The cover closes the cabinet side of an air conditioner, 447 x 750 mm. Places are (x, z) in mm from its centre, seen from the cabinet.

- Squeeze a 1.5 mm edge gasket to 1 mm against rivet-nut heads. M4 threads: x ±214.5 at z -323, 0 and 305; x ±153 at z ±366; and pillars at (127, 335), (98, 169.5) and (187.5, 169.5). Any may be 0.4 out.
- Angles clamp the long edges; their returns are 447 apart inside.
- Pass 400 m³/h into a ring of 124 mm throat at (-94, 236), fixed at four points on a 160 mm circle, and out from a coil 350 x 175 at (-16, -190).
- Admit no 12 mm finger to the fan.
- Leave free a keypad 68 x 67 at (124, 291.5), a plug 33.5 x 19 at (153, 184) and a terminal strip 67 x 15 at (135, 146).
- Hold 147 Pa from inside.
- Take an earth lead on an M4 weld stud on the back, at (10, 30).
- 4,000 a year.

Everything here but the earth stud is an opening in a flat plate, so I punch a plain sheet of 0.8 mm galvanised steel and powder-coat it. The stud is welded to the back and masked from the coat; the model still lacks it. The clamping angles stiffen the long edges. The short ones have no angle, so each gets three screws more than the brief's two, at x 0 and ±76.5. With the two alone, 306 mm apart, a mere 0.02 N/mm, or 1 kPa from a gasket 18.5 mm wide, bows a 100 mm strip of the sheet by the whole 0.5 mm of squeeze; at a quarter of that span the strip is 256 times as stiff, and 50 kPa bows it by 0.1 mm. I ask the designer of the base and top pans for six more M4 rivet nuts at these places, their heads 1 mm thick like the others, and the gasket's designer for a 9.5 mm hole round each head. At 445 x 749 mm it has 1 mm of play to each angle. The fan's push is 147 Pa x 0.333 m² = 49 N, about 2.6 N for each of the 19 screws.

The grilles are 9.5 mm squares at 11.5 mm pitch. They stop a 12 mm finger, so no separate guard is needed. The round one has 120 squares, 0.0108 m² open, close to the ring's throat of 0.0121 m². The outlet has 420 squares, and the air leaves at 0.111 / 0.0379 = 2.9 m/s.

Screw holes are 5 mm, which gives M4 screws 0.5 mm of play each way. The window clears the keypad by 1.5 mm all round, and the other two openings clear their connectors by 1.25 mm. Three half-sheared pegs stand 0.4 mm out of the back; one of them locates the ring.

The part in FreeCAD (millimetres):

```python
"""Cover. Its origin is the centre of the face toward the cabinet, with y up (the brief's z) and z toward the cabinet.

Heights in the constants count from 410 mm below that centre; on_cover() converts them.
"""

import math

import FreeCAD as App
import Part
from FreeCAD import Vector

WIDTH, HEIGHT = 450, 750  # of the air conditioner's body, over the returns of its rear panel
BOTTOM = 35  # height of the body's underside
TOP, MID = BOTTOM + HEIGHT, BOTTOM + HEIGHT / 2
T = 0.8
EDGE = 9  # from the body's edges to screws and rivets
REAR_PLAY = 0.7  # each side, between the case and the rear panel's returns, for coats and bends
CASE_W = WIDTH - 2 * (T + REAR_PLAY)  # over the two sides
SIDE = CASE_W / 2
PANEL_SCREW_Z, PANEL_SCREW_X = (87, MID, 715), (-153, -76.5, 0, 76.5, 153)  # close together on the short edges, which no angle stiffens
RIVET_HOLE = 3.3
M4_WIDE = 5
MESH, MESH_PITCH = 9.5, 11.5
RETURN_ROWS = (6, 8, 10, 12, 12, 12)  # squares in each row, from the rim to the middle
SUPPLY_AT, SUPPLY_ROWS = (-16, 223), (30,) * 7
PEG_D, PEG_H, RING_PEG, TRAY_PEGS = 5, 0.4, (-23, 600), ((-45, 133), (58, 133))  # half-sheared in the cover
INNER_FAN_AT = (-94, 646)
INNER_RING_PCD = 160
PILLAR_AT = ((127, 745), (98, 579.5), (187.5, 579.5))
KEYPAD_AT, KEYPAD_WINDOW = (124, 701.5), (71, 70)
POWER_AT = (153, 594)
POWER_PLUG = (33.5, 19, 15)
SIGNAL_AT = (135, 556)
SIGNAL = (67, 15, 29)
BOTH = (-1, 1)


def circle_of(centre, diameter, count):
    angles = [math.radians(k * 360 / count) for k in range(count)]
    return [(centre[0] + diameter / 2 * math.cos(a), centre[1] + diameter / 2 * math.sin(a)) for a in angles]


STRIP_HOLES = [(s * (SIDE - EDGE), z) for s in BOTH for z in PANEL_SCREW_Z]
END_HOLES = [(x, z) for z in (BOTTOM + EDGE, TOP - EDGE) for x in PANEL_SCREW_X]
PILLAR_HOLES = list(PILLAR_AT)
INNER_RING_RIVETS = circle_of(INNER_FAN_AT, INNER_RING_PCD, 4)


def on_cover(at):
    return at[0], at[1] - MID


def pierce(piece, places, d, reach=4):
    """Holes at places of the product, in the given piece."""
    return piece.cut([Part.makeCylinder(d / 2, 2 * reach, Vector(*on_cover(at), -reach)) for at in places])


def grille(centre, rows):
    rows = rows + rows[::-1]
    return [(centre[0] + (i - (n - 1) / 2) * MESH_PITCH, centre[1] + (j - (len(rows) - 1) / 2) * MESH_PITCH) for j, n in enumerate(rows) for i in range(n)]


def block(centre, width, height, low, high):
    x, y = centre
    return Part.makeBox(width, height, high - low, Vector(x - width / 2, y - height / 2, low))


cover = block((0, 0), CASE_W - 2, HEIGHT - 1, -T, 0)
window = block(on_cover(KEYPAD_AT), *KEYPAD_WINDOW, -2 * T, 2 * T)
window = window.makeFillet(5, [e for e in window.Edges if e.BoundBox.ZLength > 3 * T])
openings = [window]
for at, size in ((POWER_AT, POWER_PLUG), (SIGNAL_AT, SIGNAL)):
    openings.append(block(on_cover(at), size[0] + 2.5, size[1] + 2.5, -2 * T, 2 * T))
cover = cover.cut(openings)
cover = pierce(cover, STRIP_HOLES + END_HOLES + PILLAR_HOLES, M4_WIDE)
cover = pierce(cover, INNER_RING_RIVETS, RIVET_HOLE)

pegs = [on_cover(at) for at in (RING_PEG, *TRAY_PEGS)]
cover = cover.fuse([Part.makeCylinder(PEG_D / 2, T + PEG_H, Vector(x, y, -T - PEG_H)) for x, y in pegs]).removeSplitter()
cover = cover.cut([Part.makeCylinder(PEG_D / 2, PEG_H, Vector(x, y, -PEG_H)) for x, y in pegs])

squares = grille(on_cover(INNER_FAN_AT), RETURN_ROWS) + grille(on_cover(SUPPLY_AT), SUPPLY_ROWS)
cover = cover.cut([block(at, MESH, MESH, -2 * T, 2 * T) for at in squares])

result = cover
Part.show(result)
```
